- The technician pulls this with two fingers to unlatch an optical plug and draw it from its cage: 30 N at worst, straight back.
- Datum: y from the rear face of the plug's shell, z from the plug's underside.
- It carries two steel arms, 0.4 thick, z 1.65 to 6.7. They leave the shell at x ±8.9, step in to ±8.5 by y = 2, and end at y = 6.8 in a hook turned inward to ±7.4. Each has a 2.2 hole at y 4.2, z 4.2.
- The arms slide 2.8 back and must not spread apart.
- Between them a cable boot, 13.0 wide with its top at z = 9.0, reaches y = 10, then tapers to end at y = 32. The 3.0 cable runs on at z = 5.5.
- The next plug's centre is 19.0 away.
- 50,000 a year, 0 to 70 °C.

The grip should be soft and the arms are already shaped to be held, so I mould TPE straight over them. It fills the holes and closes round the hooks. Each arm passes 15 N into a 3.8 mm² plug of TPE and about 4.5 mm² of hook, under 2 MPa.

Two rails run back on either side of the boot and join in a grip behind it. At their thinnest they are about 1.8 x 2 mm, so 15 N gives about 4 MPa. That would stretch a soft styrenic TPE of 70 Shore A to about double its length, and could tear it at 70 °C. The tab therefore needs a copolyester TPE of about 40 Shore D, which breaks above 15 MPa at room temperature and still bends in the fingers. Soft rails alone would let the arms spread, so a tie 1.2 mm thick crosses over the boot, 0.2 clear of it.

The grip's underside is at z = 7.7, which clears the cable by 0.7. The front face stands 0.3 off the shell.

The rails need cover outside the arms, and that takes the width to 19.0. Tabs of neighbouring plugs can therefore touch; being soft, they should rub rather than jam. The mould's parting follows the underside and steps up to the arms, so the steel lifts out with the tab.

The part in CadQuery (millimetres):

```python
"""QSFP pull tab. y = 0 is its front face."""

import math
import cadquery as cq

DRAFT = 0.5
Q_W = 18.35
Q_H = 8.5
Q_L = 68.0
Q_ABOVE = 2.0
Q_SLIDER_T = 0.4
Q_SLIDER_R = 0.4
Q_ARM_X, Q_ARM_Z = 8.9, (1.65, 6.7)
Q_ARM_END = [(7.4, 74.8), (8.5, 74.8), (8.5, 70.0), (Q_ARM_X, 69.0)]  # joggled into the tab's rail, and hooked there
Q_KEY, Q_KEY_D = (72.2, 4.2), 2.2
Q_TAB_Y = Q_L + 0.3
Q_TAB_L = 43.0
Q_TAB_R = 6.0
Q_TAB_W = 19.0  # the pitch of ganged cages
Q_BOOT_W = 13.0
Q_TIE_L = 7.5
Q_TIE_Z = 9.2


def mirrored(half):
    return [*half, *[(-x, y) for x, y in half[::-1]]]


def outline(points, corners, r):
    """A closed outline with its selected corners rounded."""
    return cq.Sketch().polygon([*points, points[0]]).vertices(corners).fillet(r)


def make_slider_arms():
    """The ends of the slider's arms, in the tab's frame."""
    t, r = Q_SLIDER_T, Q_SLIDER_R
    (tip_x, hook_y), (rail_x, _), (_, rail_y), (_, arm_y) = [(x, y - Q_TAB_Y) for x, y in Q_ARM_END]
    h = t / 2
    miter = h * math.tan(math.atan2(Q_ARM_X - rail_x, rail_y - arm_y) / 2)
    corners = [  # x, y, radius
        (Q_ARM_X + h, -1, 0),
        (Q_ARM_X + h, arm_y + miter, r + t),
        (rail_x + h, rail_y + miter, r),
        (rail_x + h, hook_y + h, r + t),
        (tip_x, hook_y + h, 0),
        (tip_x, hook_y - h, 0),
        (rail_x - h, hook_y - h, r),
        (rail_x - h, rail_y - miter, r + t),
        (Q_ARM_X - h, arm_y - miter, r),
        (Q_ARM_X - h, -1, 0),
    ]
    arm = (
        cq.Workplane("XY", origin=(0, 0, Q_ARM_Z[0]))
        .polyline([(x, y) for x, y, _ in corners])
        .close()
        .extrude(Q_ARM_Z[1] - Q_ARM_Z[0])
    )
    for x, y, radius in corners:
        if radius:
            arm = arm.edges(cq.selectors.NearestToPointSelector((x, y, sum(Q_ARM_Z) / 2))).fillet(radius)
    key = (
        cq.Workplane("YZ")
        .moveTo(Q_KEY[0] - Q_TAB_Y, Q_KEY[1])
        .circle(Q_KEY_D / 2)
        .extrude(Q_W, both=True)
    )
    return arm.mirror("YZ", union=True).cut(key)


Q_TAB_UNDER = [(-1, -0.8), (5.5, -0.6), (12.5, 5.2), (19, 7.4), (26, 5.8), (33, 7.7), (Q_TAB_L + 1, 7.7)]  # the grip clears the cable


def qsfp_tab_arch():
    """The boot's room under the tie."""
    return (
        cq.Workplane("XY", origin=(0, Q_TIE_L / 2, -1))
        .rect(Q_BOOT_W + 0.6, Q_TIE_L + 2)
        .extrude(Q_TIE_Z + 1, taper=DRAFT)
    )


def grip_window():
    """The opening behind the tie, which widens upward with the draft."""
    height = Q_H + Q_ABOVE + 1
    grow = height * math.tan(math.radians(DRAFT))
    x0, x1 = Q_BOOT_W / 2 + 0.2, Q_TAB_W / 2 - 2
    lean = math.atan2(x1 - x0, 3)
    half = [
        (x0 + grow * math.tan(math.pi / 4 - lean / 2), Q_TIE_L - grow),
        (x1 + grow, Q_TIE_L + 3 - grow * math.tan(lean / 2)),
        (x1 + grow, 33.5 + grow),
    ]
    top = cq.Plane(origin=(0, 0, Q_H + Q_ABOVE), xDir=(-1, 0, 0), normal=(0, 0, -1))
    return cq.Workplane(top).placeSketch(outline(mirrored(half), ">Y", 4 + grow)).extrude(height, taper=DRAFT)


over = [(-1, 10.4), (12, 10.4), (20, 9.6), (26, 8.2), (32, 9.7), (Q_TAB_L + 1, 9.6)]
plan = outline(mirrored([(Q_TAB_W / 2, 0), (Q_TAB_W / 2, 37), (5.5, Q_TAB_L)]), "not <Y", 4)
side = outline([*Q_TAB_UNDER, *over[::-1]], "not (<X or >X)", Q_TAB_R)

tab = (
    cq.Workplane("XY", origin=(0, 0, -1))
    .placeSketch(plan)
    .extrude(Q_H + Q_ABOVE + 1, taper=DRAFT)
    .intersect(cq.Workplane("YZ").placeSketch(side).extrude(Q_W, both=True))
    .cut(grip_window())
    .cut(qsfp_tab_arch())
    .cut(make_slider_arms())
)

result = tab
```
